A hand-held control box hangs at the shoulder of an exoskeleton's wearer, and this is its rear half. The front half meets it on a flat plane, 54 × 150 mm with 6 mm corners, and has 2.3 mm pilot holes for tapping screws 20 mm either side of the centre line, 8 and 104 mm above the bottom. The rear half carries two 12 mm push buttons on its back, 45 and 80 mm up, and an M12 cable gland in its bottom, whose nut is 19.6 mm over corners; a snap clip of 4 mm wire holds the box from above. It must stand a 100 N pull by hand, rain and knocks; five are needed a year.

The gland's nut sets the depth. It needs 19.6 mm between the back wall and the joint, so the half is 24 mm deep with 2.5 mm walls, which leaves 21.5 mm inside.

Printing in PA12 powder makes the shell, screw posts and hanging lug as one piece, with no mould for five a year.

Four posts of 10 mm diameter stand at the screw points. Wells of 6.4 mm run in from the back and stop 3 mm short of the joint, so short screws reach the front half.

The lug on top is 18 mm wide and 4 mm thick with an 8 mm hole, loose on the 4 mm wire so that the box can swing. Beside the hole 40 mm² remain, and 100 N gives 2.5 MPa. The buttons sit in 12.2 mm holes and the gland in one of 12.3 mm. The back edges are rounded at 3 mm for the hand.

Left dry, some 400 mm of joint round the rim would let in rain, and water in the wells would reach it past the screws. So the box is closed on a 2 mm bead of neutral-cure silicone, which doesn't corrode the contacts, round the rim and round each screw hole. The collars of the buttons and of the gland are bedded in it too. Whoever opens the box cuts the bead, and lays a new one to close it.

CAD program (FreeCAD, mm):

```python
"""Pendant base."""

import FreeCAD as App
import Part
from FreeCAD import Vector

PENDANT_HIGH = 150
PENDANT_W = 54
PENDANT_BASE = 24
PENDANT_WALL = 2.5
PENDANT_BUTTONS = (45, 80)
PENDANT_SCREWS = [(y, z) for y in (-20, 20) for z in (8, 104)]
CLIP_HOLE = 8
X = Vector(1, 0, 0)
Z = Vector(0, 0, 1)


def drill(points, way, d, depth):
    """Round tools from each point along way."""
    return [Part.makeCylinder(d / 2, depth, Vector(*p), way) for p in points]


PENDANT_LUG = (-17, PENDANT_HIGH + 9)
PENDANT_GLAND = -11.5


def pendant_block(start, inset=0):
    """The pendant's rounded plan, from x = start to the rim at x = 0."""
    block = Part.makeBox(-start, PENDANT_W - 2 * inset, PENDANT_HIGH - 2 * inset,
                         Vector(start, inset - PENDANT_W / 2, inset))
    corners = [e for e in block.Edges if e.BoundBox.XLength > 1 and e.BoundBox.YLength < 1 and e.BoundBox.ZLength < 1]
    return block.makeFillet(6 - inset, corners)


def make_pendant_base():
    """Closed on a bead of neutral-cure silicone round the rim and each screw hole; the collars of buttons and gland are bedded in it."""
    t = PENDANT_WALL
    base = pendant_block(-PENDANT_BASE)
    base = base.makeFillet(3, [e for e in base.Edges if e.CenterOfMass.x < 0.01 - PENDANT_BASE])
    base = base.cut(pendant_block(t - PENDANT_BASE, t))

    posts = drill([(t - PENDANT_BASE, y, z) for y, z in PENDANT_SCREWS], X, 10, PENDANT_BASE - t)
    lug_x, lug_z = PENDANT_LUG
    lug = Part.makeCylinder(9, 4, Vector(lug_x - 2, 0, lug_z), X).fuse(
        Part.makeBox(4, 18, lug_z - PENDANT_HIGH + 1, Vector(lug_x - 2, -9, PENDANT_HIGH - 1)))
    base = base.multiFuse(posts + [lug.removeSplitter()]).removeSplitter()

    holes = drill([(lug_x - 2, 0, lug_z)], X, CLIP_HOLE, 4)
    screws = [(-PENDANT_BASE, y, z) for y, z in PENDANT_SCREWS]
    holes += drill(screws, X, 6.4, PENDANT_BASE - 3)
    holes += drill(screws, X, 3.2, PENDANT_BASE)
    holes += drill([(-PENDANT_BASE, 0, z) for z in PENDANT_BUTTONS], X, 12.2, t)
    holes += drill([(PENDANT_GLAND, 0, 0)], Z, 12.3, t)
    for hole in holes:
        base = base.cut(hole)
    return base.removeSplitter()


result = make_pendant_base()
Part.show(result)
```
